Six loose 5 mm stainless balls carry a turntable's tray, rolling dry in shallow grooves at r 88. Something has to keep them 60° apart as they travel round, and hold on to them when the product is turned over or its halves are prised some millimetres apart.

Measured from the plane of the ball centres: the deck below is at −1.7 mm and the tray above at +2.0 mm. Low walls on the deck rise to +0.6 mm, with their faces at r 80.8 and r 95.2; rubbing on them would add drag. The grooves fix the balls' radius, and the part carries no load but its own weight.

It sees refrigerator cold and washing at 50 °C, shows through clear plastic, and must take the balls by a simple push from one side. We need 200,000 a year.

The balls have to snap in and stay in, so I want a springy plastic: polypropylene, in a clarified grade because it shows. It is injection moulded and gated on the outer edge between two pockets.

It is a flat ring, 12 mm wide and 2.4 mm thick, with six pockets. A slot behind each pocket side leaves a 0.9 mm jaw. Each jaw has one lip above the ball's equator and two below, staggered along the jaw so that a two-part tool forms them without an undercut. The lips' edges are 4.6 mm apart. A ball pushed in from below moves each jaw 0.12 mm, a strain of 12 × 0.12 × 0.9 / 6.6² = 3 %.

The ring hangs on the balls by its upper lips, 0.26 mm above the deck. Pockets 6.6 mm long leave 0.8 mm of radial play each way for shrinkage and cold. The walls are 1.2 mm away, so the ring can't reach them.

The part in CadQuery (millimetres):

```python
"""Retainer. z = 0 is its underside, 1.44 mm below the plane of the ball centres when it hangs on the balls."""

import cadquery as cq

BALL_D, BALLS, TRACK_R = 5, 6, 88
RETAINER_W = 12
RETAINER_T = 2.4
POCKET_W, POCKET_L = 5.5, 6.6  # long along the radius, so that shrinkage and cold push no ball out of its race
JAW_T, RELIEF_W = 0.9, 1  # a slot behind each side of a pocket makes it a jaw that springs aside for the ball
LIP_L, LIP_H, LIP_D = 1.2, 1, BALL_D + 0.2  # hollow lips on the jaws wrap the ball and keep it in
ROOT_R = 0.7

retainer = (
    cq.Workplane("XY")
    .circle(TRACK_R + RETAINER_W / 2)
    .circle(TRACK_R - RETAINER_W / 2)
    .extrude(RETAINER_T)
    .faces("<Z")
    .edges()
    .fillet(ROOT_R)
)

pocket = cq.Workplane("XY").rect(POCKET_L, POCKET_W).extrude(RETAINER_T).edges("|Z").fillet(ROOT_R)
reliefs = (
    cq.Workplane("XY")
    .rarray(1, POCKET_W + 2 * JAW_T + RELIEF_W, 1, 2)
    .slot2D(POCKET_L + RELIEF_W, RELIEF_W)
    .extrude(RETAINER_T)
)

# Each jaw has one lip above the ball's equator and two below, staggered so that none is an undercut
lips = (
    cq.Workplane("XY")
    .pushPoints([(0, 0, RETAINER_T - LIP_H), (-LIP_L, 0, 0), (LIP_L, 0, 0)])
    .box(LIP_L, POCKET_W + JAW_T, LIP_H, centered=(True, True, False))
    .cut(
        cq.Workplane("YZ", origin=(0, 0, RETAINER_T / 2))
        .circle(LIP_D / 2)
        .extrude(3 * LIP_L / 2, both=True)
    )
)

openings = pocket.union(reliefs).translate((TRACK_R, 0, 0))
lips = lips.translate((TRACK_R, 0, 0))
for i in range(BALLS):
    angle = i * 360 / BALLS
    retainer = retainer.cut(openings.rotate((0, 0, 0), (0, 0, 1), angle))
    retainer = retainer.union(lips.rotate((0, 0, 0), (0, 0, 1), angle))

result = retainer
```
